A 6 g camera in the nose of a racing quadcopter tilts between two upright side plates, 19 mm apart, from level to 45° up. Lengths are measured forward from the craft's centre and heights from the deck's top. The tilt axis is 42 mm forward and 16.85 mm up, where an M2 screw passes through each plate into a 4.4 mm boss and, once tightened, holds the tilt. Deck and roof are 2 mm thick, with posts holding them 28 mm apart. Each has a round-ended slot, 6.2 × 1.55 mm, centred 29.5 mm forward, and no other fixing is provided. The lens sweeps up to 9.9 mm from the tilt axis and should be sheltered from the side. Make 4,000 a year.

With slots above and below and no screws, the plate has to lock itself in. It is routed from 1.5 mm phenolic laminate, which slides into the 1.55 mm slots. A tab 5 mm wide at top and bottom passes through the full 2 mm of each neighbour.

Between its shoulders the plate is 28.04 mm high, 0.04 mm more than the posts, so closing the roof pinches it and stops any rattle. A round cutter cannot leave a sharp corner beside a tab, so a 1.6 mm relief at each root lets the shoulders seat flat.

The pivot hole is 2.2 mm for the M2 screw. The nose reaches 51.7 mm forward, 9.7 mm ahead of the pivot, which shelters nearly all of the lens. At about 33° of tilt the lens rim stands 0.2 mm proud. To shelter it all, the nose's two front corners must move from 51.7 to 52 mm forward, 10 mm ahead of the pivot and 0.1 mm beyond the lens's sweep.

The model, in FreeCAD:

```python
"""Camera plate. Lying flat: X is the craft's Y, which runs from its centre toward the tail, so lengths forward are negative.
Y is the height over the deck's top; the heights named _Z start at the craft's underside, 9.65 lower."""

import math

import FreeCAD as App
import Part
from FreeCAD import Vector

ARM_T, PLATE_T, CHEEK_T = 4, 2, 1.5
HEAD_H = 1.65
M2_CLEAR = 2.2
STANDOFF_H = 28
BELLY_Z = HEAD_H
ARM_Z = BELLY_Z + PLATE_T
MAIN_Z = ARM_Z + ARM_T
DECK_Z = MAIN_Z + PLATE_T
TAB_Y, TAB_L = -29.5, 5
CHEEK_PINCH = 0.04  # the plate stands so much higher than the posts, and the closed roof clamps it
CHEEK_H = STANDOFF_H + CHEEK_PINCH
TAB_RELIEF = 1.6  # the cutter's relief at a tab's root
CHEEK_NOSE = [(-37, 0, 0), (-47, 6.5, 10), (-51.7, 13, 6), (-51.7, 24.5, 3), (-43.5, CHEEK_H, 5)]  # (y, height, radius)
CHEEK_REAR = -25
PIVOT_Y = -42
PIVOT_Z = 26.5


def rounded(corners):
    """The edges of a flat open path through (x, y, radius) corners."""
    points = [Vector(x, y, 0) for x, y, radius in corners]
    edges = []
    start = points[0]
    for i in range(1, len(points)):
        corner, radius = points[i], corners[i][2]
        if radius:
            back = (points[i - 1] - corner).normalize()
            ahead = (points[i + 1] - corner).normalize()
            half = back.getAngle(ahead) / 2
            length = radius / math.tan(half)
            middle = (back + ahead).normalize() * (radius / math.sin(half) - radius)
            arc_start, arc_end = corner + back * length, corner + ahead * length
            edges.append(Part.LineSegment(start, arc_start).toShape())
            edges.append(Part.Arc(arc_start, corner + middle, arc_end).toShape())
            start = arc_end
        else:
            edges.append(Part.LineSegment(start, corner).toShape())
            start = corner
    return edges


def relief(start, end, y, depth):
    """A half circle into the plate, from start to end along its edge."""
    return Part.Arc(Vector(start, y, 0), Vector((start + end) / 2, y + depth, 0), Vector(end, y, 0)).toShape()


tab_front, tab_rear = TAB_Y - TAB_L / 2, TAB_Y + TAB_L / 2
front, rear = tab_front - TAB_RELIEF, tab_rear + TAB_RELIEF
top, bottom = STANDOFF_H + PLATE_T, -PLATE_T

outline = Part.Wire([
    *rounded([(front, 0, 0), *CHEEK_NOSE, (front, CHEEK_H, 0)]),
    relief(front, tab_front, CHEEK_H, -TAB_RELIEF / 2),
    *rounded([(tab_front, CHEEK_H, 0), (tab_front, top, 0), (tab_rear, top, 0), (tab_rear, CHEEK_H, 0)]),
    relief(tab_rear, rear, CHEEK_H, -TAB_RELIEF / 2),
    *rounded([(rear, CHEEK_H, 0), (CHEEK_REAR, CHEEK_H, 0), (CHEEK_REAR, 0, 0), (rear, 0, 0)]),
    relief(rear, tab_rear, 0, TAB_RELIEF / 2),
    *rounded([(tab_rear, 0, 0), (tab_rear, bottom, 0), (tab_front, bottom, 0), (tab_front, 0, 0)]),
    relief(tab_front, front, 0, TAB_RELIEF / 2),
])
plate = Part.Face(outline).extrude(Vector(0, 0, CHEEK_T))
pivot = Part.makeCylinder(M2_CLEAR / 2, CHEEK_T + 2, Vector(PIVOT_Y, PIVOT_Z - DECK_Z, -1))

result = plate.cut(pivot)
Part.show(result)
```
